A dust seal on a slowly turning shaft needs a floor, so that it cannot creep toward the bearing beneath it. This ring is that floor. z = 0 is the end face of the bearing.
- Bearing: the fixed outer ring spans 71.7 to 78 mm in diameter; the turning inner ring is 66.3 mm outside.
- Titanium retainer over the bearing: a pocket 75 mm across from z = 0 to 4.8, then the seal's bore, 70 mm.
- Shaft 65 mm. The PTFE seal fills the space between shaft and 70 mm bore, and shrinks in the cold.
- Load: only the seal's light push. From -173 °C to a hot lunar day.
- Two a year.

Nothing loads this ring, so it is turned from aluminium 6061, which cuts fast. Shrinking more than the titanium round it does no harm, because it is a loose fit.

It is 74.8 mm outside, 0.2 under its pocket, and 4.7 mm thick, 0.1 under the pocket's depth. The retainer therefore clamps the bearing and never the ring.

The bore is the real choice. At 67.5 mm it clears the shaft by 1.25 mm and the bearing's turning inner ring by 0.6 mm, yet covers the outer half of the seal's 2.5 mm section. The seal is thus shut in even when it has shrunk loose. All edges are broken by 0.3 mm.

The part in FreeCAD (millimetres):

```python
"""Large gland ring. Lies on the outer ring and shuts the seal's gland, as PTFE shrinks out of any press fit in the cold."""

import FreeCAD as App
import Part
from FreeCAD import Vector

bearing_od = 78
land_d = 65  # of the output shaft, under the seal
RING_EDGE = 0.3
SEAL_H = 2.5
GLAND_T = 4.7

od = bearing_od - 3.2
d = land_d + SEAL_H
length = GLAND_T
edge = RING_EDGE

ring = Part.makeCylinder(od / 2, length).cut(Part.makeCylinder(d / 2, length + 2, Vector(0, 0, -1)))
ring = ring.makeChamfer(edge, [e for e in ring.Edges if isinstance(e.Curve, Part.Circle)])

result = ring
Part.show(result)
```
